This shaft takes the drive from the last pinion of a small gearbox out to a wheel at one end and a light slotted disc at the other. Positions are along the shaft from the gearbox's middle, plus toward the disc.

- It runs in plain 5.6 mm bores in ABS walls, whose outer faces are at ±9.4 mm. The inner wall on the plus side is at 8.1 mm.
- The pinion has 13 teeth, module 0.5, 20 degrees, profile shift 0.2, and lies between 4.6 and 7.8 mm on an axis 11.25 mm away.
- Another gear with a 5.6 mm bore turns loose on the shaft, from -1.2 to 5 mm.
- The wheel's bore, 5.5 mm round with flats 3.8 mm apart, reaches from -10.4 to -18.5 mm. The disc's similar bore lies between 14.8 and 18.3 mm. Ribs in both grip anything over 5.28 x 3.58 mm.
- Load: 0.095 N m at stall; 3 N across the shaft at -28.9 mm; in skid turns 2 N along it, at 32.5 mm radius.
- Light grease, indoors; 40,000 a year.

Shaft and gear are one acetal moulding. Acetal slides well in ABS bores, and a gear moulded on can't slip.

The centre distance of 11.25 mm at module 0.5 leaves 32 teeth for this gear. It is 2.5 mm wide, from 5.1 to 7.6. At stall a tooth carries 95 / 8 = 12 N, about 30 MPa at its root, under half of acetal's strength. A low collar beside it stops at 7.8, so only that narrow ring can rub on the wall.

The shaft is 5.4 mm round between -10.2 and 10.2, through both bearings and the loose gear. Beyond that it has flats 3.7 mm apart, out to ±18.5 mm. The wheel strains it most where the flats begin: 3 x 18.7 + 2 x 32.5 = 121 N mm, or about 12 MPa.

A solid 5.4 mm bar would sink as it cools, so each end is cored 17.5 mm deep. The holes are 1.65 mm at the bottom with 0.7 degrees of draft, and 2 mm of solid stays between them.

The part in CadQuery (millimetres):

```python
"""Output shaft."""

from math import acos, cos, pi, radians, sin, tan
import cadquery as cq

SIDES = (1, -1)
DRAFT = 0.7  # degrees, on moulded walls
SHAFT_D = 5.4
SHAFT_FLAT = 3.7
SHAFT_L = 37
SHAFT_ROUND = 20.4
SHAFT_CORE_D, SHAFT_CORE_DEPTH = 1.65, 17.5
MODULE, PRESSURE, BACKLASH, TIP_LAND = 0.5, radians(20), 0.1, 0.15
OUTPUT_WHEEL = (32, -0.2, 1.1, 1.3)
OUTPUT_Z = (5.1, 7.6, 7.8)


def polar(r, angle):
    return r * cos(angle), r * sin(angle)


def double_d(d, flat, length):
    return (
        cq.Workplane("XY")
        .circle(d / 2)
        .extrude(length / 2, both=True)
        .intersect(cq.Workplane("XY").box(2 * d, flat, length))
    )


def cored(d, depth):
    """Both radii and the height of a moulded hole that is d at its far end."""
    return d / 2 + depth * tan(radians(DRAFT)), d / 2, depth


def involute(angle):
    return tan(angle) - angle


def half_tooth(teeth, shift, radius):
    """Half the angle that a tooth spans at this radius."""
    pitch = MODULE * teeth / 2
    return (
        (pi / 2 + 2 * shift * tan(PRESSURE)) / teeth
        - BACKLASH / (4 * pitch)
        + involute(PRESSURE)
        - involute(acos(min(1, pitch * cos(PRESSURE) / radius)))
    )


def gear_outline(plane, teeth, shift, addendum, dedendum):
    """An involute spur gear with a tooth toward -x."""
    pitch = MODULE * teeth / 2
    root, tip = pitch - MODULE * (dedendum - shift), pitch + MODULE * (addendum + shift)
    while 2 * tip * half_tooth(teeth, shift, tip) < TIP_LAND:
        tip -= 0.01
    start = max(root, pitch * cos(PRESSURE))
    middle = (start + tip) / 2

    def tooth(k, side, r):
        return polar(r, pi + 2 * pi * k / teeth + side * half_tooth(teeth, shift, r))

    outline = plane.moveTo(*tooth(0, -1, root))
    for k in range(teeth):
        if start > root:
            outline = outline.lineTo(*tooth(k, -1, start))
        outline = (
            outline.threePointArc(tooth(k, -1, middle), tooth(k, -1, tip))
            .lineTo(*tooth(k, 1, tip))
            .threePointArc(tooth(k, 1, middle), tooth(k, 1, start))
        )
        if start > root:
            outline = outline.lineTo(*tooth(k, 1, root))
        if k < teeth - 1:
            outline = outline.lineTo(*tooth(k + 1, -1, root))
    return outline.close()


low, high, collar = OUTPUT_Z
shaft = double_d(SHAFT_D, SHAFT_FLAT, SHAFT_L).faces("<Z or >Z").edges().chamfer(0.3)
shaft = shaft.union(cq.Workplane("XY").circle(SHAFT_D / 2).extrude(SHAFT_ROUND / 2, both=True))
shaft = shaft.union(
    gear_outline(cq.Workplane("XY", origin=(0, 0, low)), *OUTPUT_WHEEL).extrude(high - low)
)
shaft = shaft.union(
    cq.Workplane("XY", origin=(0, 0, high)).circle(SHAFT_D / 2 + 1).extrude(collar - high)
)
for side in SIDES:
    shaft = shaft.cut(
        cq.Workplane(
            obj=cq.Solid.makeCone(
                *cored(SHAFT_CORE_D, SHAFT_CORE_DEPTH),
                pnt=cq.Vector(0, 0, side * SHAFT_L / 2),
                dir=cq.Vector(0, 0, -side),
            )
        )
    )

result = shaft
```
